- Lid of a robotic mower's sealed tub; it carries the outer shell and the controls.
- Datum: middle of the tub's rim, z up.
- Tub: 4.2 mm screws at (±234, 0), (±224, ±68), (±160, ±78), (±107, ±110), (±35, ±120); locating holes of 5.2 at (17, 120) and (−17, −120); 5 mm sealing cord 9 inside the screws.
- At z = 76: M6 shell mounts (±76, ±62), M6 lifting posts (±78, ±36), M12 cable gland (−72, −85).
- At z = 106: 16 mm stop switch (0, 0), M12 key switch (36, 36), M12 breather (−36, 36), 8 mm shaft with a 22 × 7 seal and a 40 mm knob above it (0, 62), screen glass 78 × 54 under a 1.5 mm foam gasket at (0, −48).
- Hanging inside, by screws: sensors (±76, ±12), (±98, ±12), z 65; screen (±44.5, −48 ±24.5), z 95; radio (150, ±28), z 8.
- Axles: across the front and back, from y = ±128 outward, with screw ears in to ±120.5 at x = 0 and ±100; the lid lifts out between them.
- Load: 200 N lift at a handle 211 from the middle; its lever puts about 500 N on two posts at worst.
- Hosed down. 3,000 a year.

The lid has to seal, carry a lift and hold a dozen fittings at two heights, so I mould it in one piece from glass-filled polypropylene, which stands water and garden chemicals.

It rises in steps: a low lid over the wings, a tower to 76 and a console to 106, all with 3 mm walls and draft toward the top. The flange is 3.5 mm thick, because it must press the cord between screws. Two tapered pegs find the tub's holes before any screw goes in.

The posts pull on a flat roof, so a rib 8 mm deep runs on either side of each, from the console's wall out toward the tower's. Every M6 hole has an O-ring groove round it on the outside.

The shaft seal gets a pocket open from above, with a smaller hole under it as a floor. A raised frame inside locates the screen's glass under a 68 × 44 window. Sensors, screen and radio hang on cored bosses, so none of their screws pierces the roof.

The model, in build123d:

```python
"""Deck. Heights are from the ground; the tub's rim is at 199."""

import math
from functools import cache
from build123d import *

WALL = 3
DRAFT = 1
PILOT = {2.9: 2.3, 3.5: 2.8, 4.2: 3.3}  # cored for thread-forming screws
CLEAR = {2.9: 3.2, 3: 3.4, 3.5: 3.9, 4: 4.5, 4.2: 4.6, 5: 5.5, 6: 6.6}
GLAND_HOLE = 12.2  # M12 x 1.5 gland, breather and key switch
STUD_RING = (12, 1.5)
SQUEEZED = 0.76  # what a groove leaves of a cord
MOUNT_AT = (76, 62)
POST_AT = (78, 36)
POST_RIB_SPAN = 22
BUMP_AT = 76
LIFT_AT = 98
TUB_RIM = 199
TUB_CORNERS = [(222, 66), (134, 66), (92, 108)]  # one quarter; the deck lifts out between the axles
RIM_OUT = 8.4
TUB_SCREWS = [(234, 0), (224, 68), (160, 78), (107, 110), (35, 120)]  # one quarter
PEG_AT = (17, TUB_SCREWS[-1][1])
DECK_FLANGE, DECK_LOW, DECK_HIGH, CONSOLE_TOP = 3.5, 218, 275, 305
DECK_TOWER, CONSOLE, DECK_RIB = (228, 204, 35), (112, 176, 12), 8
DISPLAY_Y, DISPLAY_WINDOW, DISPLAY_GLASS, DISPLAY_HOLES, DISPLAY_SEAT = -48, (68, 44), (78, 54), (89, 49), 294
KEY_AT, BREATHER_AT, SHELL_GLAND_AT = (36, 36), (-36, 36), (-72, -85)
RADIO_X, RADIO_SPAN, RADIO_SEAT = 150, 56, 207
SENSOR_SPAN, SENSOR_SEAT = 24, 264
STOP_HOLE = 16.2
SCREW_Y = 62
KNOB_D = 40
UP = (Align.CENTER, Align.CENTER, Align.MIN)
ENDS = [Rot(0, 0, 0), Rot(0, 0, 180)]


def tan(degrees):
    return math.tan(math.radians(degrees))


def mirrored(*points):
    """The points in all four quarters."""
    return list(dict.fromkeys((sx * x, sy * y) for x, y in points for sx in (1, -1) for sy in (1, -1)))


def grid(spans, y=0):
    return [(px, py + y) for px, py in mirrored((spans[0] / 2, spans[1] / 2))]


def turned(points, places):
    return [tuple((place * Pos(*point)).position)[:2] for place in places for point in points]


def rounded(width, length, radius, at=(0, 0)):
    with BuildSketch() as outline:
        with Locations(at):
            RectangleRounded(width, length, radius)
    return outline.sketch


def polygon(points, radii=0):
    """A polygon with one radius at all corners, or {corner: radius}."""
    area = sum(a[0] * b[1] - a[1] * b[0] for a, b in zip(points, [*points[1:], points[0]]))
    with BuildSketch() as outline:
        Polygon(*(points if area > 0 else points[::-1]), align=None)
        if isinstance(radii, dict):
            for corner, radius in radii.items():
                fillet(outline.vertices().sort_by_distance((*points[corner], 0))[0], radius)
        elif radii:
            fillet(outline.vertices(), radii)
    return outline.sketch


def grown(sketch, amount):
    with BuildSketch() as outline:
        add(sketch)
        if amount:
            offset(amount=amount)
    return outline.sketch


def with_ears(sketch, points, diameter):
    with BuildSketch() as outline:
        add(sketch)
        with Locations(*points):
            Circle(diameter / 2)
    return outline.sketch


def both_sides(points):
    return [*points, *((-x, y) for x, y in points[::-1])]


def drafted(outline, wide, narrow, draft=DRAFT, edge=0):
    """The outline at the height wide, tapering to the height narrow, where its edge is rounded."""
    with BuildPart() as block:
        extrude(outline, amount=abs(narrow - wide), taper=draft)
        if edge:
            fillet(block.edges().group_by(Axis.Z)[-1], edge)
        if narrow < wide:
            mirror(about=Plane.XY, mode=Mode.REPLACE)
    return block.part.moved(Pos(0, 0, wide))


def bosses(points, diameter, wide, narrow, draft=DRAFT, mode=Mode.ADD):
    """Round bosses, or cored pockets, of that diameter at the height narrow."""
    height = abs(narrow - wide)
    radii = (diameter / 2 + height * tan(draft), diameter / 2)
    with Locations(*[(x, y, min(wide, narrow)) for x, y in points]):
        Cone(*(radii if narrow > wide else radii[::-1]), height, align=UP, mode=mode)


def rounds(points, diameter, start, end, mode=Mode.ADD):
    with Locations(*[(x, y, min(start, end)) for x, y in points]):
        Cylinder(diameter / 2, abs(end - start), align=UP, mode=mode)


def holes(points, diameter, start, end):
    rounds(points, diameter, start, end, Mode.SUBTRACT)


def rib(start, end, thickness, wide, narrow, draft=0.5):
    """A straight rib of that thickness at the height wide."""
    run = Vector(*end) - Vector(*start)
    with BuildSketch() as outline:
        with Locations((Vector(*start) + Vector(*end)) / 2):
            Rectangle(run.length, thickness, rotation=math.degrees(math.atan2(run.Y, run.X)))
    return drafted(outline.sketch, wide, narrow, draft)


def groove(line, cord, mouth, way):
    """The groove for a round cord on that outline, which it squeezes by a quarter."""
    floor = mouth + way * SQUEEZED * cord
    with BuildPart() as cut:
        add(drafted(grown(line, 0.66 * cord), mouth, floor))
        add(drafted(grown(line, -0.62 * cord), floor, mouth), mode=Mode.SUBTRACT)
    return cut.part


def ring_grooves(points, ring, mouth, way):
    """Grooves for an O-ring that seals on a face."""
    with BuildSketch() as line:
        Circle(sum(ring) / 2)
    with Locations(*points):
        add(groove(line.sketch, ring[1], mouth, way), mode=Mode.SUBTRACT)


MOUNTS, POSTS = mirrored(MOUNT_AT), mirrored(POST_AT)
POST_RIBS = mirrored(*[(POST_AT[0], POST_AT[1] + side * POST_RIB_SPAN / 2) for side in (1, -1)])
DECK_SCREWS = mirrored(*TUB_SCREWS)
PEGS = turned([PEG_AT], ENDS)


@cache
def tub_outline(more=0):
    right = [(x, -y) for x, y in TUB_CORNERS[::-1]] + TUB_CORNERS
    return grown(polygon(both_sides(right), 22), more)


def rim_outline():
    return with_ears(tub_outline(RIM_OUT), DECK_SCREWS + PEGS, 10)


DISPLAY_SCREWS = grid(DISPLAY_HOLES, DISPLAY_Y)
RADIO_SCREWS = [(RADIO_X, RADIO_SPAN / 2), (RADIO_X, -RADIO_SPAN / 2)]
BUMP_SCREWS, LIFT_SCREWS = mirrored((BUMP_AT, SENSOR_SPAN / 2)), mirrored((LIFT_AT, SENSOR_SPAN / 2))
SCREW_SEAL = (8, 22, 7)


@cache
def deck_body(inset):
    """The deck as a solid, so far under its outer face."""
    with BuildPart() as body:
        add(drafted(tub_outline(-inset), TUB_RIM, DECK_LOW - inset, edge=5 - inset))
        add(drafted(grown(rounded(*DECK_TOWER), -inset), TUB_RIM + 5, DECK_HIGH - inset, 1.5, 5 - inset))
        add(drafted(grown(rounded(*CONSOLE), -inset), DECK_HIGH - 10, CONSOLE_TOP - inset, 1.5, 4 - inset))
    return body.part


with BuildPart() as deck:
    add(deck_body(0))
    add(drafted(rim_outline(), TUB_RIM, TUB_RIM + DECK_FLANGE))
    add(deck_body(WALL), mode=Mode.SUBTRACT)
    bosses(PEGS, 4.6, TUB_RIM + 1, TUB_RIM - WALL, 3)
    holes(DECK_SCREWS, CLEAR[4.2], TUB_RIM, TUB_RIM + DECK_FLANGE)
    bosses(RADIO_SCREWS, 6, DECK_LOW - 1, RADIO_SEAT)
    holes(RADIO_SCREWS, PILOT[2.9], RADIO_SEAT, DECK_LOW - 2)
    bosses(BUMP_SCREWS + LIFT_SCREWS, 6, DECK_HIGH - 1, SENSOR_SEAT)
    holes(BUMP_SCREWS + LIFT_SCREWS, PILOT[2.9], SENSOR_SEAT, DECK_HIGH - 2)
    for x, y in POST_RIBS:
        add(rib((math.copysign(CONSOLE[0] / 2 - 2, x), y), (math.copysign(DECK_TOWER[0] / 2 - 4, x), y), 2.2, DECK_HIGH - 2, DECK_HIGH - WALL - DECK_RIB))
    holes(MOUNTS + POSTS, CLEAR[6], DECK_HIGH - WALL, DECK_HIGH)
    ring_grooves(MOUNTS + POSTS, STUD_RING, DECK_HIGH, -1)
    holes([SHELL_GLAND_AT], GLAND_HOLE, DECK_HIGH - WALL, DECK_HIGH)
    glass = rounded(DISPLAY_GLASS[0] + 0.4, DISPLAY_GLASS[1] + 0.4, 0.5, (0, DISPLAY_Y))
    add(drafted(grown(glass, 2.5), CONSOLE_TOP - 1, CONSOLE_TOP - 2 * WALL))  # frames the glass and its gasket
    add(drafted(glass, CONSOLE_TOP - 2 * WALL, CONSOLE_TOP - WALL), mode=Mode.SUBTRACT)
    bosses(DISPLAY_SCREWS, 6, CONSOLE_TOP - 1, DISPLAY_SEAT)
    holes(DISPLAY_SCREWS, PILOT[2.9], DISPLAY_SEAT, CONSOLE_TOP - 2)
    add(drafted(rounded(*DISPLAY_WINDOW, 3, (0, DISPLAY_Y)), CONSOLE_TOP - WALL, CONSOLE_TOP), mode=Mode.SUBTRACT)
    bosses([(0, SCREW_Y)], SCREW_SEAL[1] + 5, CONSOLE_TOP - 1, CONSOLE_TOP - SCREW_SEAL[2] - WALL)
    holes([(0, SCREW_Y)], SCREW_SEAL[1], CONSOLE_TOP - SCREW_SEAL[2] - 0.3, CONSOLE_TOP)
    holes([(0, SCREW_Y)], SCREW_SEAL[0] + 2, CONSOLE_TOP - 15, CONSOLE_TOP)
    holes([(0, 0)], STOP_HOLE, CONSOLE_TOP - WALL, CONSOLE_TOP)
    holes([KEY_AT, BREATHER_AT], GLAND_HOLE, CONSOLE_TOP - WALL, CONSOLE_TOP)
    add(rib((0, SCREW_Y - KNOB_D / 2 - 1), (0, SCREW_Y - KNOB_D / 2 - 6), 1.2, CONSOLE_TOP + 0.1, CONSOLE_TOP - 0.4, 10), mode=Mode.SUBTRACT)  # the knob's ticks are read by it

result = deck.part
```
